Datum: x from the shaft's vertical plane, positive to the right seen from the front; z forward from the cartridge's rear face; heights from the deck on top of the cartridge. All in mm.
- Inside a vacuum pump's oil tank, three outlet valves spit gas and oil upward. This part must throw the oil back and keep it from the exhaust.
- Valves: sunk in the deck at x −18, z 45, 73 and 142. They must be accessible for service.
- Exhaust: opens downward at x 39, z 136, 41 above the deck.
- Deck: flat from x −40 to 40, but 2 lower before z 16, from 111 to 127 and after 157. M5 threads at x 30, z 59 and 148.
- Room: tank wall at x −62; lugs beyond x ±40 rise 8; clear height 40.
- Load: its own weight and bursts of oil, in mist at 70 to 80 °C.
- One per pump, 3,000 a year.

- **Layout.** The valves lie left of the exhaust, so the baffle is a roof with a wall on its right side. Nearly all the gas has to leave by the open left edge or the ends and turn back over the roof, while oil hits the sheet and falls to the deck. A little gas can slip under the foot, through the 2 mm gaps where the deck is lower.
- **Sizes.** The roof runs from x −48 to 22, with its underside 17 mm above the deck. It is 150 mm long, from z 22 to 172, and so passes the outer valves by 23 and 30 mm. At the left edge, 14 mm to the tank wall stays open for the gas.
- **Foot.** It is bent outward, away from the roof. A key then reaches both screws from straight above, and the whole baffle lifts off to free the valves. The 5.5 mm holes are 8 mm from the wall, which clears the 8.5 mm screw heads.
- **Material and process.** 1 mm DC01 sheet, laser-cut and bent twice through 90° with a 1 mm inside radius. It carries little beyond its own 0.12 kg.

The part in FreeCAD (millimetres):

```python
"""Baffle. Here z is the height above the deck, and the brief's z runs along -y; the origin is the brief's."""

import math

import FreeCAD as App
import Part
from FreeCAD import Vector

CLEAR = {5: 5.5, 6: 6.6, 8: 9}
PLATE_T = 16
LENGTH = {1: 95, 2: 30}
STAGE_Z = {1: PLATE_T, 2: 2 * PLATE_T + LENGTH[1]}
DECK_X, DECK_Z = 30, {1: 43, 2: 21}
BAFFLE_SCREWS = [(DECK_X, STAGE_Z[n] + DECK_Z[n]) for n in DECK_Z]
BAFFLE_T, BAFFLE_R, BAFFLE_FOOT, BAFFLE_WEB, BAFFLE_H, BAFFLE_EDGE, BAFFLE_SPAN = 1, 1, 38, 22, 18, -48, (22, 172)


def point(x, z):
    return Vector(x, -BAFFLE_SPAN[0], z)


def line(start, end):
    return Part.LineSegment(point(*start), point(*end)).toShape()


def bend(centre, r, start, end):
    """Arc about centre, from one angle to the other in degrees."""
    angles = [math.radians(a) for a in (start, (start + end) / 2, end)]
    return Part.Arc(*[point(centre[0] + r * math.cos(a), centre[1] + r * math.sin(a)) for a in angles]).toShape()


web, t = BAFFLE_WEB, BAFFLE_T
low = (web + BAFFLE_R, t + BAFFLE_R)  # centres of the two bends
high = (web - t - BAFFLE_R, BAFFLE_H - t - BAFFLE_R)

section = Part.Wire([
    line((low[0], 0), (BAFFLE_FOOT, 0)),
    line((BAFFLE_FOOT, 0), (BAFFLE_FOOT, t)),
    line((BAFFLE_FOOT, t), (low[0], t)),
    bend(low, BAFFLE_R, 270, 180),
    line((web, low[1]), (web, high[1])),
    bend(high, BAFFLE_R + t, 0, 90),
    line((high[0], BAFFLE_H), (BAFFLE_EDGE, BAFFLE_H)),
    line((BAFFLE_EDGE, BAFFLE_H), (BAFFLE_EDGE, BAFFLE_H - t)),
    line((BAFFLE_EDGE, BAFFLE_H - t), (high[0], BAFFLE_H - t)),
    bend(high, BAFFLE_R, 90, 0),
    line((web - t, high[1]), (web - t, low[1])),
    bend(low, BAFFLE_R + t, 180, 270),
])
baffle = Part.Face(section).extrude(Vector(0, BAFFLE_SPAN[0] - BAFFLE_SPAN[1], 0))

holes = [Part.makeCylinder(CLEAR[5] / 2, t, Vector(x, -z, 0)) for x, z in BAFFLE_SCREWS]
baffle = baffle.cut(holes)

result = baffle
Part.show(result)
```
